- Upper blade that trims a row of chip leads against a fixed lower edge; two per press, 40 a year.
- Datum: y 0 at the chip's side, positive outward; z 0 at the underside of the slide that carries the blade.
- Slide: solid only from y 17 outward, 128 mm long, with M4 threads at (±26, 22) and 4 mm dowels at (±12, 22).
- In front of y 17 hang a sprung former and a sprung pad. Their heads must rest on this part at z 0, with 450 N in all. The former's outer face is at y 3.1.
- At the foot of the stroke the lower edge is at y 3.20, z −11, and a fixed bar reaches up to z −8.5 from y 13 to 30.
- Cutting gap 0.02 mm. Cutting force 1.6 kN upward.

One L-shaped piece cuts and also holds up the sprung tools. Its plate is 8 mm thick, which clears the fixed bar by 0.5 mm, and its flat top is the ledge for their heads.

The blade's face is at y 3.22 for the 0.02 mm gap, and its tip at z −12 passes the lower edge by 1 mm. Behind the edge the 4 mm wide tip rises at 6°, so only the edge meets the leads.

The plate overhangs its seat by 13.8 mm. Cutting bends it with 1.6 kN x 13.8 mm, about 16 N/mm². The same moment pries on the screws, 5 mm behind the seat's edge, with roughly 2.2 kN each, so they must be tightened to torque. Dowels hold the gap.

O1 is milled soft with stock, hardened and ground. The face gets its last grinding at try-out, until a foil of the gap drags evenly.

The part in OpenSCAD (millimetres):

```openscad
// Top cutter. The slide's underside, z 0 in the brief, lies at z 225 here.

$fn = 96;

CLEAR = 4.5;        // M4
COUNTERBORE = 8;    // M4
SLIDE_HALF = 64;
UPPER_SLIDE_Z = 225;
FOOT_END = 3.2;
CUT_GAP = 0.02;
CUTTER_BEVEL = 6;
UPPER_TOOL_HALF = SLIDE_HALF - 1;
CUTTER_TIP = 213;
TOOL_SCREWS = [[-26, 22], [26, 22]];
TOOL_DOWELS = [[-12, 22], [12, 22]];

eps = 0.01;

// Holes rising from z by depth.
module holes(places, d, z, depth) {
    for (p = places)
        translate([p[0], p[1], z])
            cylinder(d = d, h = depth);
}

// Holes through a plate from z up, with the screw heads sunk into its underside.
module counterbored(places, z, depth, sink) {
    holes(places, CLEAR, z - eps, depth + 2 * eps);
    holes(places, COUNTERBORE, z - eps, sink + eps);
}

// A bar along x, from its section in y and z.
module tool_bar(section, half) {
    rotate([90, 0, 90])
        linear_extrude(height = 2 * half, center = true)
            polygon(section);
}

module top_cutter() {
    top = UPPER_SLIDE_Z;
    edge = FOOT_END + CUT_GAP;

    // bevelled behind its edge, and dowelled; at try-out its face is ground
    // until a foil of the gap drags evenly along the land
    difference() {
        tool_bar([
            [edge, CUTTER_TIP],
            [edge + 4, CUTTER_TIP + 4 * tan(CUTTER_BEVEL)],
            [edge + 4, top - 8],
            [32, top - 8],
            [32, top],
            [edge, top]
        ], UPPER_TOOL_HALF);
        counterbored(TOOL_SCREWS, top - 8, 8, 4.4);
        holes(TOOL_DOWELS, 4.01, top - 8 - eps, 8 + 2 * eps);
    }
}

top_cutter();
```
